- The upright of a measuring bridge's lighter leg, between a top plate under the beam and a shoe that rides on one air pad.
- Datum: table surface on the leg's axis; x toward the other leg, y along the bridge's travel, z up (mm).
- Shoe's upper face: z 40, 52 (x) by 112 (y). Top plate's underside: z 843, 86 by 116.
- Load: at most 1,100 N down, the pad's limit; the bridge accelerates along y.
- The pad's stud ends on the axis at z 53 and is turned with a 6 mm hexagon key.
- A 4 mm air hose comes down inside and must leave toward +x.
- Covers have inner faces at x ±45, with fixings at (y, z) −25, 170; 25, 460; −25, 750 on both sides.
- 300 a year.

Stiffness decides here, since 1,100 N on 1,056 mm² is only 1 MPa. The leg hangs from the beam and is shaken along y, so the deep side of the section lies that way. A 40 × 100 mm box tube with 4 mm walls gives 3EI/L³ = 500 N/mm at the foot along y, and about 110 N/mm across.

The 40 mm width leaves 25 mm on each side for the covers' standoffs. Three M4 threads per side go straight through the 4 mm wall.

It is standard 6061 tube, sawn square to 803 mm so that both ends sit flat on the plates for welding, then drilled and milled. A slot in the +x wall, 45 mm long in y and 25 mm high, centred on y 0, z 85, lets in the key for the stud and lets out the hose. Its length is for the key's arm, which needs 60° before the key can be set again: a round 25 mm hole at y 10 would let it swing only about 40°, and one on the stud's axis less than 50°. The slot gives over 70°, as its corners are rounded at only 6 mm. Beside it 876 mm² of the section is left, which still carries the 1,100 N at under 2 MPa.

The part in CadQuery (millimetres):

```python
"""Support tube."""

import cadquery as cq

BEAM_Z = 855
PROP_W, PROP_D, PROP_WALL, SHOE_Z, PLATE_T = 40, 100, 4, 28, 12
SUPPORT_COVER_POSTS = [(-25, 170), (25, 460), (-25, 750)]  # (y, z), on both sides
POST_M = 4

PROP_SPAN = (SHOE_Z + PLATE_T, BEAM_Z - PLATE_T)
PROP_L = PROP_SPAN[1] - PROP_SPAN[0]

bore = (
    cq.Workplane("XY", origin=(0, 0, PROP_SPAN[0]))
    .rect(PROP_W - 2 * PROP_WALL, PROP_D - 2 * PROP_WALL)
    .extrude(PROP_L)
)

# The threads of the cover's posts, through both walls
threads = (
    cq.Workplane("YZ")
    .pushPoints(SUPPORT_COVER_POSTS)
    .circle(POST_M / 2)
    .extrude(PROP_W / 2, both=True)
)

# for the hose and the key, which must swing 60 degrees
window = (
    cq.Workplane("YZ", origin=(PROP_W / 2 - PROP_WALL, 0, 85))
    .rect(45, 25)
    .extrude(PROP_WALL)
    .edges("|X")
    .fillet(6)
)

tube = (
    cq.Workplane("XY", origin=(0, 0, PROP_SPAN[0]))
    .rect(PROP_W, PROP_D)
    .extrude(PROP_L)
    .edges("|Z")
    .fillet(PROP_WALL)
    .cut(bore)
    .cut(threads)
    .cut(window)
)

result = tube
```
